- Job: keep rain off the top of an aircraft's hub, round a large service opening.
- Datum: the hub's axis and the top of its aluminium upper plate. The plate is an octagon, 432 mm from axis to flats, its corners cut at 450.
- Eight M4 screws at radius 405, one to each flat, with 5 mm spacers on the plate. A foam strip between 425 and 431 mm from the axis is squeezed to the same 5 mm.
- A separate hatch, 242 mm from axis to flats, needs a level seat. This rests on eight standoffs, 8 mm high, which take the hatch's M4 screws at radius 230, one to each flat. The plate's opening is 220 mm to the flats; keep it free.
- Two antennas with M12 studs at x = ±268, on spacers 26 mm across and 10.5 high.
- Eight arms, one under each corner of the plate. Outside the plate's rim, their tubes pass 10 mm below its top. Four M8 screws hold the plate to each arm's root; their heads stand 4.4 mm high under the lid, 364 and 428 mm out along the arm and 32 mm to each side of its middle.
- Sun, rain, rotor wash and leaning hands; up to 20 K from the temperature at assembly.
- 40 a year.

A wide, shallow cover with several levels suits a 2.5 mm ASA sheet formed over one simple tool. ASA stands sunlight, and forty a year don't pay for an injection mould. Opening, rim and holes are routed afterwards.

- **Skirt:** it hangs 8 mm below the plate's top, so water drips outside the foam, and still clears the arm tubes by 2 mm. Its 6° draft frees it from the tool.
- **Levels:** the underside lies at 5 mm on the screw spacers, rises to 10.5 at the antennas, and drops to 8 for the hatch. The outer slope sheds water. The hatch's seat lies 2.5 mm below the level round it; with no way out, rain would stand round the hatch and could seep under it. Four drain grooves lead it off, one on each diagonal between the x and y axes. Their underside, 20 mm wide, stays at 8 mm from the seat to where the outer slope has fallen as low, 336 mm from the axis.
- **Stiffness:** eight raised beads, one over each arm, stiffen the outer band.
- **Holes:** 5.5 mm on M4 screws leaves 0.75 mm each way. ASA grows about 0.07 mm per metre and kelvin more than aluminium, so 20 K at radius 405 needs 0.6. The antennas' holes need 0.4. At 12.5 mm they would leave 0.25, and the lid could bow there; at 13 mm they leave 0.5, and the 26 mm spacers still carry the lid.

CAD program (build123d, mm):

```python
"""Lid."""

import math
from functools import cache
from build123d import *

def sin(degrees):
    return math.sin(math.radians(degrees))


def cos(degrees):
    return math.cos(math.radians(degrees))


def tan(degrees):
    return math.tan(math.radians(degrees))


CLEAR = {3: 3.4, 4: 4.5, 5: 5.5, 6: 6.6, 8: 9}  # ISO 273 medium
ARM_COUNT = 8
ARM_STEP = 360 / ARM_COUNT
LID_FLAT, LID_CORNER, LID_T = 440, 458, 2.5
LID_BAND, LID_LEDGE, LID_LAND = 5, 8, 10.5
LID_SKIRT, LID_DRAFT, LID_RIM_R, LID_SLOPE = 8, 6, 5, 20
LID_CROWN_FROM, LID_CROWN_TO, LID_REBATE = 55, 145, 187.5
LID_OPENING, LID_DRAIN_W = 220, 20
BEAD_FROM, BEAD_TO, BEAD_W = 290, 386, 40
LID_SCREW_R, HATCH_SCREW_R = 405, 230
ANTENNA_X = 268
LID_ANTENNA_HOLE = 13  # round M12 studs: the lid grows more than the plate
CUT = Mode.SUBTRACT
QUARTERS = (0, 90, 180, 270)
DIAGONALS = (45, 135, 225, 315)


def octagon(flat, corner=None, z=0):
    """Flats at that distance from the centre; the corners, over the arms, are clipped at that radius."""
    with BuildSketch(Plane.XY.offset(z)) as outline:
        RegularPolygon(flat, ARM_COUNT, major_radius=False, rotation=ARM_STEP / 2)
        if corner:
            RegularPolygon(corner, ARM_COUNT, major_radius=False, mode=Mode.INTERSECT)
    return outline.sketch


def around(angles, points):
    """Those points, repeated at each angle about the hub's axis."""
    return [(x * cos(a) - y * sin(a), x * sin(a) + y * cos(a)) for a in angles for x, y in points]


LID_HOLES = around(QUARTERS + DIAGONALS, [(LID_SCREW_R, 0)])
HATCH_HOLES = around(QUARTERS + DIAGONALS, [(HATCH_SCREW_R, 0)])
ANTENNA_HOLES = [(ANTENNA_X, 0), (-ANTENNA_X, 0)]


def lid_body(grow, below=0):
    """All that lies under the lid's underside (grow = 0) or under its top (grow = LID_T)."""
    def ring(inset, z):
        return octagon(LID_FLAT - inset, LID_CORNER - inset, z)

    shift, rise = grow * tan(LID_SLOPE / 2), LID_LAND - LID_BAND + 0.5
    spread = rise / tan(LID_SLOPE) + shift
    with BuildPart() as body:
        rim = ring(LID_T - grow / cos(LID_DRAFT) - below * tan(LID_DRAFT), -LID_SKIRT - below)
        extrude(rim, amount=below + LID_SKIRT + LID_BAND + grow, taper=LID_DRAFT)
        fillet(body.edges().group_by(Axis.Z)[-1], LID_RIM_R + grow)
        loft([ring(LID_CROWN_FROM, LID_BAND + grow), ring(LID_CROWN_TO, LID_LAND + grow)], ruled=True)
        with BuildSketch(Plane.XY.offset(LID_LAND + grow - rise)):
            with PolarLocations((BEAD_FROM + BEAD_TO) / 2, ARM_COUNT, ARM_STEP / 2):
                Rectangle(BEAD_TO - BEAD_FROM + 2 * spread, BEAD_W + 2 * spread)
        extrude(amount=rise, taper=90 - LID_SLOPE)  # a stiffening bead over each arm
        extrude(ring(LID_REBATE + shift, LID_LAND + grow), amount=LID_LAND - LID_LEDGE, dir=(0, 0, -1), taper=90 - LID_SLOPE, mode=CUT)  # the hatch's rebate
        half = LID_DRAIN_W / 2 - shift
        mouth = half + rise / tan(LID_SLOPE)
        for a in DIAGONALS[:2]:
            with BuildSketch(Plane((0, 0, LID_LEDGE + grow), x_dir=(-sin(a), cos(a), 0), z_dir=(cos(a), sin(a), 0))):
                Polygon((-half, 0), (half, 0), (mouth, rise), (-mouth, rise), align=None)
            extrude(amount=LID_FLAT, both=True, mode=CUT)  # two drain grooves, level with the hatch's seat; they run out on the outer slope
    return body.part


@cache
def make_lid():
    with BuildPart() as lid:
        add(lid_body(LID_T))
        add(lid_body(0, below=1), mode=CUT)
        with BuildSketch():
            add(octagon(LID_OPENING))
            for d, points in ((CLEAR[5], LID_HOLES + HATCH_HOLES), (LID_ANTENNA_HOLE, ANTENNA_HOLES)):
                with Locations(*points):
                    Circle(d / 2)
        extrude(amount=2 * LID_LAND, mode=CUT)
    return lid.part


result = make_lid()
```
